This is the middle of a servo motor's frame. It holds the stator, joins two end shields and carries heat to the front one. Lengths run from its front end; angles are seen from the rear.

- Length between the shields: 104 mm.
- Front shield: spigot for a 77 mm bore, 7 long; M4 screws on a 93 circle at 30, 120, 210 and 300°, entering 10 mm.
- Rear shield: spigot for a 78 mm bore, 7 long; M4 screws on the same circle at 30, 150, 240 and 300°, entering 10 mm.
- Stator: steel, 78.1 ±0.045 outside, from 27 to 77.75. It goes in from the rear, behind an insulator of 76.4.
- An M3 x 6 dog-point screw at 0°, 74 from the front, locates the stator; its tip stands at radius 37.5.
- Four M6 mounting bolts with 12 mm washers on a 100 circle at 45° must pass outside.
- Stay within 89.4 mm square; a label 20 wide covers the screw.
- 7.91 N m, 111 W, stator at 125 °C.
- 8,000 a year.

The outside is the same along the whole length, so an extruded 6063-T6 profile gives it without milling. It is sawn 1 over length, then faced to 104 and bored in one clamping, so that both registers and the stator seat are in line and the ends square to them, and tapped. Sawn ends would set the shields, and with them the bearings, askew.

The body is 89 square. Its corners are relieved to 28 from the centre lines, which leaves 7.4 from each bolt's axis to the walls. There the wall round the 78 bore is only 2.7; at top and bottom it is 5.5. A very tight stator fit would therefore yield the corners. The bore is 78 H7, 0.025 to 0.145 smaller than the stack. Heated to 200 °C it grows by 0.33 and the stator drops in. At 125 °C a loose pair loses its grip, so compound in the joint has to take the torque.

The front bore of 77 passes the insulator and leaves a shoulder at 27 for the stack. M4 threads are 12 deep. Each side has a flat about 20 wide for the label, between two grooves 3 deep.

The model, in build123d:

```python
"""Housing."""

import math
from functools import cache
from build123d import *

FLANGE_T = 10
CENTRE_ANGLE, CENTRE_RELIEF = 60, {4: (4.3, 3.2), 5: (5.3, 4)}  # centres to grind on; bore and depth that set each thread back, as in DIN 332-D
LEAD_IN = 0.5
PITCH = {2.5: 0.45, 3: 0.5, 4: 0.7, 5: 0.8}
TIE_CIRCLE, TIE_THREAD, TIE_THREAD_DEPTH = 93, 4, 12
FRONT_TIE_ANGLES = (30, 120, 210, 300)
BODY, BODY_END = 89, 114
RELIEF, RELIEF_R, EDGE_R = 28, 5, 1.5
SIDE_FLAT, SIDE_GROOVE_DEPTH, SIDE_GROOVE = 20.5, 3, (15.5, 17.5, 19)
FRONT_REGISTER_D = 77
HOUSING_L = BODY_END - FLANGE_T
REAR_TIE_ANGLES = (30, 150, 240, 300)
STACK_AT = 37
STATOR_D = 78
STATOR_SCREW = 3
STATOR_SCREW_L = 6
STATOR_SCREW_AT = 84


def polar(radius, angle):
    return radius * math.cos(math.radians(angle)), radius * math.sin(math.radians(angle))


def lean(height, angle):
    """How far a face with that draft moves over the height."""
    return height * math.tan(math.radians(angle))


def section(*points):
    """A half section through the z axis; points are (radius, z), or (radius, z, corner radius)."""
    return outline(points, Plane.XZ)


def outline(points, plane=Plane.XY):
    """A closed outline; points are (x, y), or (x, y, corner radius)."""
    with BuildSketch(plane) as sketch:
        with BuildLine():
            Polyline(*[p[:2] for p in points], close=True)
        make_face()
        for p in points:
            if len(p) > 2:
                fillet(sketch.vertices().sort_by_distance((p[0], p[1], 0))[0], p[2])
    return sketch.sketch


def both_sides(half):
    """The points of a right half, followed by their mirror images."""
    return [*half, *[(-p[0], *p[1:]) for p in reversed(half) if p[0]]]


def drill_depth(thread, depth):
    """A blind hole is drilled three pitches deeper than its thread."""
    return depth + 3 * PITCH[thread]


@cache
def blind_hole(d, depth, *mouth):
    """The room of a drilled hole that goes down from z = 0; mouth is the outline of what is cut wider."""
    with BuildPart() as hole:
        revolve(section((0, 0), *(mouth or [(d / 2, 0)]), (d / 2, -depth), (0, -depth - lean(d / 2, 31))), Axis.Z)
    return hole.part


def tapped_hole(thread, depth, centre=0):
    """Chamfered; or with a centre of that diameter, behind whose cone a plain bore keeps the thread clear of the machine's point."""
    core, mouth = round(thread - PITCH[thread], 2), [(thread / 2 + 0.3, 0), (thread / 2, -0.3)]
    if centre:
        bore, deep = CENTRE_RELIEF[thread]
        mouth = [(centre / 2, 0), (bore / 2, -lean((centre - bore) / 2, 90 - CENTRE_ANGLE / 2)), (bore / 2, -deep), (thread / 2, -deep - lean((bore - thread) / 2, 31))]
    return blind_hole(core, drill_depth(thread, depth), *mouth, (thread / 2, -depth), (core / 2, -depth))


def housing_points():
    """The outside of the extrusion: plain top and bottom, relieved corners, two grooves in each side."""
    half, floor = BODY / 2, BODY / 2 - SIDE_GROOVE_DEPTH
    quarter = [(half, SIDE_FLAT / 2, 1), (floor, SIDE_GROOVE[0], 1), (floor, SIDE_GROOVE[1], 0.8), (half, SIDE_GROOVE[2], 0.8),
               (half, RELIEF, EDGE_R), (RELIEF, RELIEF, RELIEF_R), (RELIEF, half, EDGE_R)]
    return both_sides([(x, -y, r) for x, y, r in reversed(quarter)] + quarter)


@cache
def make_housing():
    """z = 0 is the front end. BODY_END, STACK_AT and STATOR_SCREW_AT count from the motor's mounting face, which lies FLANGE_T in front of it."""
    front, stator, shoulder = FRONT_REGISTER_D / 2, STATOR_D / 2, STACK_AT - FLANGE_T
    with BuildPart() as housing:
        extrude(outline(housing_points()), amount=HOUSING_L)
        # registers and stator seat with its shoulder
        revolve(section((0, 0), (front + LEAD_IN, 0), (front, 2 * LEAD_IN), (front, shoulder), (stator, shoulder), (stator, HOUSING_L - 2 * LEAD_IN),
                        (stator + LEAD_IN, HOUSING_L), (0, HOUSING_L)), Axis.Z, mode=Mode.SUBTRACT)
        with Locations(*[Pos(*polar(TIE_CIRCLE / 2, angle)) * Rot(180, 0, 0) for angle in FRONT_TIE_ANGLES],
                       *[Pos(*polar(TIE_CIRCLE / 2, angle), HOUSING_L) for angle in REAR_TIE_ANGLES]):
            add(tapped_hole(TIE_THREAD, TIE_THREAD_DEPTH), mode=Mode.SUBTRACT)
        with Locations(Plane.YZ.offset(BODY / 2)), Locations((0, STATOR_SCREW_AT - FLANGE_T)):
            add(tapped_hole(STATOR_SCREW, STATOR_SCREW_L + 1), mode=Mode.SUBTRACT)
    return housing.part


result = make_housing()
```
